Each foot of a toy robot has a small motor and gear train. This part is the housing half that carries the gears. x is measured from the foot's middle; (y back, z above the floor).

- Lid: meets it at x 7.2. Screws, 2.3 x 6, come through it at (3.4, 9.6), (22.6, 27.6) and (10.3, 65.4).
- Motor: upright, axis x 7.2, y 10.3. Can 20 mm, 15 over its flats, z 34.8 to 59.8; nose 6 x 1.6 below, tail 10 x 2 above, tags at y ±7.5 from its axis.
- Gear pins, 2 mm: (10.3, 21.5) to x 14.95; (13.7, 13.4) to 14.1; (21.6, 17.1) to 15.3. Gears reach x 13.35, the one at (13.7, 13.4) only 11.75.
- Wheel axle, 2 mm, at (29, 12), turning, ends at x 15.5; up to 15 N.
- Foot: cups of 5.15 mm, rims at x 14.75, at (3.4, 9.6) and (29, 12).
- The shin's walls need the space beside the upper half of the motor, beyond x 12.2.
- 400,000 a year.

Gear centres decide whether the train runs, so every pin hole and the axle's bore belong in one moulding. ABS holds these sizes well, and the greased axle loads it lightly: 15 N on about 2 mm of a 2 mm bore is 4 MPa.

The pins lie in blind holes of 2.05 mm. Small bosses on the back, up to x 16.2, give the holes depth where the wall is only 1.2 mm. Once the lid is on, the pins cannot leave. A post inside reaches x 11.9 and stops the short gear from drifting, with 0.15 mm of play.

Half of the motor's can lies in an opening through the back, and its nose and tail in matching recesses, with slots for the tags. Two bosses do double duty. The one at the lower screw and the one round the axle also enter the foot's cups by about 1.5 mm, and so locate the whole drive.

The corners beside the motor are cut back at x 12.2 for the shin.

Alone, the upper screw's boss would barely hang on the case: it overlaps the top edge by 0.25 mm at the lid and 0.08 mm at its far end, a neck 2.2 to 1.3 mm wide. Driving the screw with some 0.15 N m would bend this neck at about 40 MPa, which is all that ABS bears. So a web 5 mm wide, nearly as wide as the boss, joins its middle to the case's top, from x 7.2 to 14.1; that brings the stress down to about 5 MPa.

The other two screws' bosses stand partly among the gears, where the mould's core leaves toward the lid. If they were widest at the lid there, the core would catch behind them by 0.08 mm a side. Inside the case they therefore widen toward the back, from 5.12 mm at the lid to 5.27 mm at x 13.5; their outer sides narrow toward the back, as the mould's other half leaves that way.

CAD program (CadQuery, mm):

```python
"""Gear case."""

import math
import cadquery as cq

DRAFT = 1.0
FINE_DRAFT = 0.7
CORE_DRAFT = 0.55
PILOT_D = 1.9
BOSS_D = 5.0
PIN_D = 2
PIN_BORE = 2.15
WHEEL_D = 24
AXLE = (29, WHEEL_D / 2)
MODULE = 0.5
SMALL_TEETH = 10
STEP_TEETH = 25
AXLE_TEETH = 26
CROWN = (10.3, 21.5)
CASE_X = 7.2
CASE_TOP = 14.7
CASE_BOSS_X = 16.2
CASE_WALL = 1.2
MOTOR_D = 20
MOTOR_L = 25
MOTOR_Z = 34.8
MOTOR_NOSE = (6, 1.6)
MOTOR_TAIL = (10, 2)
CASE_SCREWS = [(3.4, 9.6), (22.6, 27.6), (CROWN[0], 65.4)]


def slope(degrees):
    return math.tan(math.radians(degrees))


def polar(centre, radius, degrees):
    return centre[0] + radius * math.cos(math.radians(degrees)), centre[1] + radius * math.sin(math.radians(degrees))


def bearing(a, b):
    return math.degrees(math.atan2(b[1] - a[1], b[0] - a[0]))


def meeting(a, ra, b, rb, near):
    """Where circles about a and b cross, on the side of near."""
    d = math.dist(a, b)
    off = math.degrees(math.acos((ra * ra + d * d - rb * rb) / (2 * ra * d)))
    return min((polar(a, ra, bearing(a, b) + s * off) for s in (1, -1)), key=lambda p: math.dist(p, near))


def outline(points, x, grow=0.0):
    """A closed wire through counter-clockwise (y, z, radius) points, grown all round, its corners rounded as far as the sides allow."""
    flat = [cq.Vector(p[0], p[1]) for p in points]
    corners = []
    for given, a, p, b in zip(points, flat[-1:] + flat[:-1], flat, flat[1:] + flat[:1]):
        u, v = (p - a).normalized(), (b - p).normalized()
        half, way = u.getAngle(v) / 2, math.copysign(1, u.cross(v).z)
        tip = p + cq.Vector(u.y + v.y, -u.x - v.x).normalized() * (grow / math.cos(half))
        r = min(given[2], 0.47 * min((p - a).Length, (b - p).Length) / math.tan(half))
        r = max(r + grow * way, 0.2)
        crown = tip + (v - u).normalized() * (r / math.cos(half) - r)
        reach = r * math.tan(half)
        corners.append([(q.x, q.y) for q in (tip - u * reach, crown, tip + v * reach)])
    wire = cq.Workplane("YZ", origin=(x, 0, 0)).moveTo(*corners[-1][2])
    for start, crown, end in corners:
        wire = wire.lineTo(*start).threePointArc(crown, end)
    return wire.close().val()


def block(points, start, end, grow=0.0, draft=DRAFT):
    """An outline drawn from one x to another, narrowing on its way by the draft."""
    wires = [outline(points, start, grow), outline(points, end, grow - abs(end - start) * slope(draft))]
    return cq.Workplane(obj=cq.Solid.makeLoft(wires, True))


def slab(at, width, height, start, end, draft=DRAFT):
    """A rectangle about (y, z), drawn from one x to another, narrowing by the draft (widening, if that is negative)."""
    less = 2 * abs(end - start) * slope(draft)
    return (
        cq.Workplane("YZ", origin=(start, *at))
        .rect(width, height)
        .workplane(offset=end - start)
        .rect(width - less, height - less)
        .loft(ruled=True)
    )


def post(at, d, start, end, draft=DRAFT):
    """A round post of diameter d at its start, narrowing toward its end by the draft."""
    length = abs(end - start)
    plane = cq.Plane(origin=(start, *at), xDir=(0, 0.6, 0.8), normal=(math.copysign(1, end - start), 0, 0))
    if draft:
        solid = cq.Solid.makeCone(d / 2, d / 2 - length * slope(draft), length)
    else:
        solid = cq.Solid.makeCylinder(d / 2, length)
    return cq.Workplane(obj=solid.moved(plane.location))


STEP_CENTRES, AXLE_CENTRES = (MODULE * (SMALL_TEETH + n) / 2 for n in (STEP_TEETH, AXLE_TEETH))
STEP_1 = meeting(CROWN, STEP_CENTRES, AXLE, 15.4, (13, 13))
STEP_2 = meeting(STEP_1, STEP_CENTRES, AXLE, AXLE_CENTRES, (21, 17))
GEAR_STEP = 1.6
GEAR_PINS = {CROWN: (0.95, 14), STEP_1: (6.1, 8), STEP_2: (7.3, 8)}  # the x at which each starts, and its length


def case_outline(chamber=False):
    """(y, z) of the gear case, or of its part round the gears."""
    y, r, top = CROWN[0], MOTOR_D / 2 + 0.1 + CASE_WALL, MOTOR_Z if chamber else MOTOR_Z + MOTOR_L + MOTOR_TAIL[1] + 1.3
    low, back = AXLE[1] - 8.25, AXLE[0] + 8.25
    return [(y - 8, low, 7), (back, low, 8), (back, 20, 8), (y + r + 2, 25.6, 4), (y + r, 28, 3), (y + r, top, 1.5), (y - r, top, 1.5), (y - r, 26, 3), (y - 8, 21, 4)]


def motor_seat():
    """What the two halves close on: the can's nose and tail; and the slots for its tags."""
    low, high = MOTOR_Z - 0.05, MOTOR_Z + MOTOR_L + 0.05
    nose, tail = MOTOR_NOSE[0] / 2 + 0.05, MOTOR_TAIL[0] / 2 + 0.05
    end = high + MOTOR_TAIL[1]
    return [
        cq.Workplane("XY", origin=(CASE_X, CROWN[0], low - 2)).circle(nose).extrude(3),
        cq.Workplane("XZ", origin=(CASE_X, CROWN[0], 0))
        .polyline([(0, high - 1), (tail, high - 1), (tail, end), (1, end + 0.1), (0, end + 0.1)])
        .close()
        .revolve(360, (0, 0), (0, 1)),
        cq.Workplane("XY", origin=(CASE_X, CROWN[0], high - 1)).pushPoints([(0, 7.5), (0, -7.5)]).rect(2.4, 2.6).extrude(6),
    ]


def motor_bay(start, end):
    return slab((CROWN[0], MOTOR_Z + MOTOR_L / 2), MOTOR_D + 0.2, MOTOR_L + 0.1, start, end, draft=0.5)


def gear_chamber():
    """Its core leaves toward the lid, so the two lower screws' bosses widen toward the back in here."""
    room = block(case_outline(True), CASE_X, CASE_TOP - CASE_WALL, -CASE_WALL + 0.1, FINE_DRAFT)
    for at in CASE_SCREWS[:2]:
        room = room.cut(post(at, BOSS_D + 0.12, CASE_X, CASE_TOP, -FINE_DRAFT))
    return room


def pin_seats():
    """The gears' pins lie in blind holes, shut in between case and lid."""
    return [post(at, PIN_D + 0.05, start - 0.05, start + length + 0.05, 0) for at, (start, length) in GEAR_PINS.items()]


def case_pilot(at):
    return post(at, PILOT_D, CASE_X, CASE_BOSS_X, CORE_DRAFT)


def make_gear_case():
    """The half with the gears' pins. Two of its bosses sit in cups in the foot."""
    case = block(case_outline(), CASE_X, CASE_TOP, 0, FINE_DRAFT)
    case = case.cut(gear_chamber()).cut(motor_bay(CASE_X, CASE_TOP))
    for seat in motor_seat():
        case = case.cut(seat)
    for s in (1, -1):  # clear of the shin
        case = case.cut(slab((CROWN[0] + s * 10.5, MOTOR_Z + MOTOR_L - 4), 6, 22, CASE_TOP - 2.5, 16, draft=-DRAFT))
    case = case.union(post(STEP_1, 4, CASE_TOP - 0.5, CASE_TOP - CASE_WALL - GEAR_STEP))

    y, z = CASE_SCREWS[2]  # a web ties the upper screw's boss to the case's top
    foot = case_outline()[5][1] - 0.6
    case = case.union(slab((y, (foot + z) / 2), BOSS_D, z - foot, CASE_X, CASE_TOP - 0.6, draft=FINE_DRAFT))
    for at in CASE_SCREWS:
        end = CASE_BOSS_X if at == CASE_SCREWS[0] else CASE_TOP - 0.6
        case = case.union(post(at, BOSS_D + 0.1, CASE_X, end, FINE_DRAFT)).cut(case_pilot(at))

    for at in (*GEAR_PINS, AXLE):
        case = case.union(post(at, BOSS_D if at == AXLE else 4.2, CASE_TOP - 0.5, CASE_BOSS_X))
    for seat in pin_seats():
        case = case.cut(seat)
    return case.cut(post(AXLE, PIN_BORE, CASE_X, CASE_BOSS_X, 0))


result = make_gear_case()
```
